In a drone's payload release, a short link joins a servo crank to a sliding pin. Its two pivot axes are parallel and 14.4 mm apart.

Crank end: it turns on a fixed sleeve of bare aluminium, 4.14 mm in diameter and 1.2 mm long, held between a 5.6 mm shoulder and a 5 mm screw head. Pin end: it turns on a 1.98 mm screw shoulder of nickel-plated steel, inside a slot 1.2 mm wide that ends 4.1 mm beyond the axis. Both gaps lie in the same plane.

With the servo stalled at the end of its travel the link carries 76 N, as a pull or a push. Each stroke turns it about 50° on the sleeve and 12° on the screw shoulder, some 20 times a day, outdoors in dust and without grease. Yearly need: 1,500.

Both gaps are 1.2 mm wide and in one plane, so a flat piece of 1 mm sheet does the job, with 0.1 mm free on each side. I cut the outline by laser, which needs no stamping tool for 1,500 pieces.

A laser edge is a poor bearing, so both eyes are drilled in one jig, which also holds the 14.4 mm between them. The large eye is reamed to 4.2 mm, 0.06 mm over its sleeve. The small one is 2.1 mm.

The large eye is 6.4 mm across, wide enough to be held by the shoulder and the screw head. It is also the weakest section: 76 N / (2.2 × 1 mm) = 35 MPa, low for brass. The small eye is 4.6 mm across and stays 1.8 mm clear of the slot's end. The bar between them is 2.8 mm wide.

Brass does not rust, and nickel plating gives it a harder surface. The eyes must stay bare, though: nickel running dry on the nickel-plated screw shoulder tends to gall. So the link is plated after laser cutting, and the eyes are drilled and reamed after that, which also keeps the plating out of the 0.06 mm of play. The aluminium sleeve will still wear in dust, so its play has to be watched in service.

The model, in FreeCAD:

```python
"""Link."""

import math

import FreeCAD as App
import Part
from FreeCAD import Vector

LINK_L, LINK_T, LINK_W, BIG_EYE_D, SMALL_EYE_D, LINK_FILLET = 14.4, 1, 2.8, 6.4, 4.6, 1
BIG_EYE_HOLE = 4.2
SMALL_EYE_HOLE = 2.1


def link_outline():
    y = LINK_W / 2
    # where the straight sides meet the eyes
    x_big = math.sqrt((BIG_EYE_D / 2) ** 2 - y**2)
    x_small = LINK_L - math.sqrt((SMALL_EYE_D / 2) ** 2 - y**2)
    big_top, big_bottom = Vector(x_big, y, 0), Vector(x_big, -y, 0)
    small_top, small_bottom = Vector(x_small, y, 0), Vector(x_small, -y, 0)
    edges = [
        Part.Arc(big_top, Vector(-BIG_EYE_D / 2, 0, 0), big_bottom).toShape(),
        Part.LineSegment(big_bottom, small_bottom).toShape(),
        Part.Arc(small_bottom, Vector(LINK_L + SMALL_EYE_D / 2, 0, 0), small_top).toShape(),
        Part.LineSegment(small_top, big_top).toShape(),
    ]
    return Part.Face(Part.Wire(edges))


link = link_outline().extrude(Vector(0, 0, LINK_T))
corners = [e for e in link.Edges if e.BoundBox.ZLength > LINK_T / 2]
link = link.makeFillet(LINK_FILLET, corners)
link = link.cut(Part.makeCylinder(BIG_EYE_HOLE / 2, LINK_T + 2, Vector(0, 0, -1)))
link = link.cut(Part.makeCylinder(SMALL_EYE_HOLE / 2, LINK_T + 2, Vector(LINK_L, 0, -1)))

result = link
Part.show(result)
```
